This visible upper shell of a pool robot carries it when lifted and comes off for emptying the filter. Sizes in mm, from the centre and the pool floor.

- Chassis rim: 77, 408 x 254. A half-round key stands up from it in the middle of each end, radius 16.1 about height 72.
- Side panels, between which the cover passes: inner faces at y ±127.5, x up to ±82, top at 153.
- Wheel couplings: up to 86 across, at x ±135, height 90.
- Four latches, 42 wide, hook in at the ends: y ±90, height 122, under grilles 43 wide.
- Hull humps inside: up to 232, x ±171, y ±105. Ballast on them, 68 to 156 from the centre in x and 43 to 93 in y, stands up to 247. Round noses at the middle of the ends, for charging coil and beacon receiver, reach x ±191.5, radius 45 about height 132. A rubber lip seals on the cover's inside at 135.
- Filter: 100 x 204, top at 250, to be held down.
- Two outlet collars, 80 across, at x ±86; their screw ears end at 271, (-33, ±33) from each axis, turned at the rear.
- Handle: 82 x 22, foot at 289, screws at x ±36.
- Switch magnets 12 x 6: (150, 12) and (-150, -12), at 235.
- Lifting load: 255 N. Sun, chlorine; 1,500 a year.

Sun, gloss and many fittings lead me to moulded ASA. The shell steps up in crowned tiers, from a shoulder at 196 to a deck at 290. Walls are 3 mm, and 2.5 mm at the sides inside a raised bead.

Each handle foot pulls with 128 N in the middle of a 90 mm span. A plain strip, 30 mm wide and 3 mm thick, would see 64 MPa, more than ASA bears. A rib 11 mm deep beside each foot brings this to about 35 MPa, and pads under the screws spread the load.

Each latch hooks over a ledge moulded into a pocket in the end wall. The rim is cut to a radius of 46 mm round the couplings, and the cut-outs run out downward, so the cover lifts straight off. A full arc would reach up to 136, 1 mm above the line on which the rubber lip seals, so the lip would have no wall there over 19 mm at each wheel and could leak. Each cut-out therefore ends flat at 134, which leaves 1 mm above the coupling and 1 mm of wall below the lip's line.

Inside are two ribs that stop 1 mm above the filter, bosses for the collars' screws and sockets for the magnets.

The model, in CadQuery:

```python
"""Top cover."""

import math
import cadquery as cq

DRAFT = 1
FINE = 0.6  # least draft: bosses, ribs and deep walls
WALL = 3
FAR = 600  # longer than any piece
WHEELBASE = 270
AXLE_Z = 90
SEAM_Z, BODY_X, BODY_Y = 77, 204, 129
CROWN_R, SHOULDER_Z, SHOULDER_R = 1200, 196, 42
BEAD_W, BEAD_H, SIDE_WALL = 7, 2, 2.5
BAND_TIER = (368, 246, 16, 170, 218, 3, 2.5)
DOME_TIER = (355, 233, 31, 195, 262, 5, 24)
PLINTH_TIER = (280, 109, 54, 245, 267, 2.5, 2.5)
DECK_TIER = (270, 99, 49, 245, 290, 2.5, 3.5)
BUMP_R, BUMP_Z = 49, 132
KEY_R, KEY_Z = 16.5, 72
CUTOUT_R, CUTOUT_TOP_Z = 46, 134  # flat on top, 1 under the line on which the gasket's lip seals
CHANNEL_Y = 90
CHANNEL_W = 44
POCKET_X, POCKET_DEPTH, KEEPER_DEPTH, LEDGE_Z, NOTCH_Z = 184, 7, 4, 122, 104
VENT_Z, VENT_W, VENT_H = 131, 30, 4  # under the gasket's lip
DECK_VENTS = [(0, 17), (36, 17)]
TURBINE_X = 86
OUTLET_D = 80
OUTLET_Z = 320
EAR_Z, OUTLET_EARS = 268, [(-33, -33), (-33, 33)]
KEY_MAGNET, KEY_MAGNET_AT, KEY_MAGNET_Z = (12, 6), (150, 12), 235  # one at each end, so that the cover fits either way round
HANDLE_X = 41
HANDLE_T = 9.5
HANDLE_W = 22
HANDLE_FOOT_Z = 289
HANDLE_SCREW_X = HANDLE_X - HANDLE_T / 2
HANDLE_SEAT_Z = 285
CHASSIS_Y = BODY_Y - BEAD_H
FILTER_TOP_Z = 248
FILTER_WALL = 2
WINDOW_PITCH = 62


def tan(degrees):
    return math.tan(math.radians(degrees))


def level(z, down=False):
    return cq.Plane(origin=(0, 0, z), xDir=(1, 0, 0), normal=(0, 0, -1 if down else 1))


def both_ends(spots):
    return [(s * x, s * y) for s in (1, -1) for x, y in spots]


def placed(body, places):
    """The body at each of the points or locations."""
    return cq.Workplane("XY").pushPoints(places).eachpoint(lambda place: body.val().moved(place))


def plan(length, width, radius=0):
    outline = cq.Sketch().rect(length, width)
    return outline.vertices().fillet(radius).reset() if radius else outline


def block(length, width, z0, z1, draft=FINE, radius=0):
    """Full size at z0, narrowing toward z1."""
    return (
        cq.Workplane(level(z0, z1 < z0))
        .placeSketch(plan(length, width, radius))
        .extrude(abs(z1 - z0), taper=draft)
    )


def post(d, z0, z1, draft=FINE):
    """A boss or hole of diameter d at z0; it widens toward z1, or narrows if the draft is negative."""
    height = abs(z1 - z0)
    cone = cq.Solid.makeCone(d / 2, d / 2 + height * tan(draft), height)
    return cq.Workplane(obj=cone.moved(cq.Location(level(z0, z1 < z0))))


def across(points, width):
    """A side profile through (x, z), drawn out across the robot."""
    return cq.Workplane("XZ", origin=(0, width / 2, 0)).polyline(points).close().extrude(width)


TURN = cq.Location((0, 0, 0), (0, 0, 1), 180)
ENDS = [cq.Location(), TURN]
FLANKS = [cq.Location((0, 0, 0), (0, 0, 1), angle) for angle in (90, -90)]
CHANNELS = [end * cq.Location((0, y, 0)) for end in ENDS for y in (-CHANNEL_Y, CHANNEL_Y)]
TURBINES = [end * cq.Location((TURBINE_X, 0, 0)) for end in ENDS]


def crown_round(top, inset):
    """The large cylinder whose upper side crowns the body and its tiers."""
    return (
        cq.Workplane("XZ", origin=(0, FAR / 2, top - CROWN_R))
        .circle(CROWN_R - inset)
        .extrude(FAR)
    )


def shoulder(inset, foot=SEAM_Z):
    """The lower body's side view, drawn out across the robot."""
    half = BODY_X - inset + (SEAM_Z - foot) * tan(DRAFT)
    top = half - 200 * tan(DRAFT)
    return (
        across([(-half, foot), (half, foot), (top, foot + 200), (-top, foot + 200)], FAR)
        .intersect(crown_round(SHOULDER_Z, inset))
        .edges("|Y")
        .edges(">Z")
        .fillet(SHOULDER_R - inset)
    )


def flanks(inset):
    """All that lies between the cover's two drafted sides."""
    return block(FAR, 2 * (BODY_Y - inset + 10 * tan(DRAFT)), SEAM_Z - 10, SEAM_Z + 150, DRAFT)


def tier(sizes, inset):
    length, width, corner, foot, crown, draft, edge = sizes
    body = block(
        length - 2 * inset, width - 2 * inset, foot - inset, crown + 5, draft, corner - inset
    ).intersect(crown_round(crown, inset))
    if edge > inset + 1:
        body = body.faces(">Z").edges().fillet(edge - inset)
    return body


def bump(inset):
    """The round housing at an end, in front of coil or beacon receiver."""
    face = BODY_X - inset - 0.3 - (BUMP_Z - SEAM_Z) * tan(DRAFT)
    plane = cq.Plane(origin=(face, 0, BUMP_Z), xDir=(tan(DRAFT), 0, -1), normal=(1, 0, tan(DRAFT)))
    return (
        cq.Workplane(plane)
        .circle(BUMP_R - inset)
        .extrude(-40)
        .faces(">X")
        .edges()
        .fillet(5 - inset)
    )


def cover_form(inset, side_inset):
    """The cover as a full body; with an inset, the room in it, which is open below."""
    body = shoulder(inset, SEAM_Z - inset).intersect(flanks(side_inset))
    if not inset:
        body = (
            body.edges()
            .filter(lambda e: abs(e.Center().y) > 100 and e.Center().z > SEAM_Z + 1)
            .fillet(3)
        )
    body = body.union(placed(bump(inset), ENDS))
    for sizes in (BAND_TIER, DOME_TIER, PLINTH_TIER, DECK_TIER):
        body = body.union(tier(sizes, inset))
    return body


def side_recess():
    """What lies inside the bead, on both sides."""
    # a lead-in on the rim, for passing the side panels
    lead_in = across(
        [
            (CHASSIS_Y - 1.6, SEAM_Z - 5),
            (CHASSIS_Y - 1.6, SEAM_Z),
            (CHASSIS_Y + 0.4, SEAM_Z + 7),
            (CHASSIS_Y + 0.4, SEAM_Z - 5),
        ],
        WHEELBASE,
    )
    return shoulder(BEAD_W, SEAM_Z - 5).cut(flanks(BEAD_H)).union(placed(lead_in, FLANKS))


def cover_pocket(grow):
    """The pocket for a grille, with the ledge below it on which the latch hooks."""
    keeper = shoulder(KEEPER_DEPTH + grow).intersect(block(FAR, FAR, SEAM_Z, LEDGE_Z - grow, 0))
    return (
        block(40, CHANNEL_W + 2 * grow + 0.6, 190, NOTCH_Z - (0 if grow else 1))
        .translate((POCKET_X - grow + 20, 0, 0))
        .cut(shoulder(POCKET_DEPTH + grow))
        .cut(keeper)
    )


def cover_notches():
    """Openings that run out at the cover's rim: for the latches, the axles and the chassis's keys."""
    splay = 25 * tan(3)
    latch = block(24, CHANNEL_W, SEAM_Z - 1, NOTCH_Z).translate((BODY_X - 8, 0, 0))
    skirt = across(
        [(-CUTOUT_R - splay, -15), (CUTOUT_R + splay, -15), (CUTOUT_R - 0.1, 3), (0.1 - CUTOUT_R, 3)], 16
    ).translate((0, 0, AXLE_Z))
    axle = (
        cq.Workplane("XZ", origin=(0, 8, AXLE_Z))
        .circle(CUTOUT_R)
        .extrude(16)
        .union(skirt)
        .intersect(block(FAR, FAR, SEAM_Z - 1, CUTOUT_TOP_Z, 0))  # leaves the lip its wall
    )
    axle_spots = [(x, y) for x in (-WHEELBASE / 2, WHEELBASE / 2) for y in (-CHASSIS_Y, CHASSIS_Y)]
    key = cq.Workplane("YZ", origin=(-7, 0, KEY_Z)).circle(KEY_R).extrude(14)
    return (
        placed(latch, CHANNELS)
        .union(placed(axle, axle_spots))
        .union(placed(key, [(-BODY_X, 0), (BODY_X, 0)]))
    )


def vent():
    plane = cq.Plane(origin=(BODY_X + 20, 0, VENT_Z), xDir=(0, -1, 0), normal=(-1, 0, 0))
    return cq.Workplane(plane).placeSketch(plan(VENT_W + 1, VENT_H + 1, 2)).extrude(36, taper=DRAFT)


def make_top_cover():
    handle_screws = [(-HANDLE_SCREW_X, 0), (HANDLE_SCREW_X, 0)]
    handle_ribs = [(10 - HANDLE_SCREW_X, 0), (HANDLE_SCREW_X - 10, 0)]
    ears = both_ends([(TURBINE_X + x, y) for x, y in OUTLET_EARS])
    magnets = both_ends([KEY_MAGNET_AT])

    room = (
        cover_form(WALL, BEAD_H + SIDE_WALL)
        .cut(placed(cover_pocket(SIDE_WALL), CHANNELS))
        # pads and ribs that spread the handle's load
        .cut(placed(block(16, 16, HANDLE_FOOT_Z, HANDLE_SEAT_Z, DRAFT, 3), handle_screws))
        .cut(placed(block(2, DECK_TIER[1] - 4, HANDLE_FOOT_Z, HANDLE_FOOT_Z - 13), handle_ribs))
        # bosses for the outlet collars
        .cut(placed(post(6, EAR_Z + WALL, HANDLE_FOOT_Z), ears))
        .union(placed(post(2.35, EAR_Z + WALL, HANDLE_SEAT_Z + 1, -FINE), ears))
        # ribs that hold the filter down
        .cut(
            placed(
                block(96, 2, DOME_TIER[4] - 1, FILTER_TOP_Z + FILTER_WALL + 1),
                [(0, -WINDOW_PITCH), (0, WINDOW_PITCH)],
            )
        )
        # sockets for the magnets that close the cover switch
        .cut(placed(post(KEY_MAGNET[0] + 3.6, KEY_MAGNET_Z, DOME_TIER[4]), magnets))
        .union(placed(post(KEY_MAGNET[0] + 0.3, KEY_MAGNET_Z, KEY_MAGNET_Z + KEY_MAGNET[1], -FINE), magnets))
        .union(placed(post(KEY_MAGNET[0] - 1.5, KEY_MAGNET_Z, KEY_MAGNET_Z + 13, -FINE), magnets))
    )

    return (
        cover_form(0, 0)
        .cut(side_recess())
        .cut(placed(cover_pocket(0), CHANNELS))
        .cut(room)
        .cut(cover_notches())
        .cut(placed(vent(), CHANNELS))
        # these let the air out from under the deck
        .cut(placed(post(3, HANDLE_SEAT_Z, HANDLE_FOOT_Z + 2), both_ends(DECK_VENTS)))
        .cut(placed(post(OUTLET_D + 0.4, EAR_Z, OUTLET_Z, DRAFT / 10), TURBINES))
        .cut(block(2 * HANDLE_X + 1, HANDLE_W + 1, HANDLE_FOOT_Z + 2, HANDLE_FOOT_Z, DRAFT))
        .cut(placed(post(4.5, HANDLE_FOOT_Z + 1, HANDLE_SEAT_Z - 1), handle_screws))
    )


result = make_top_cover()
```
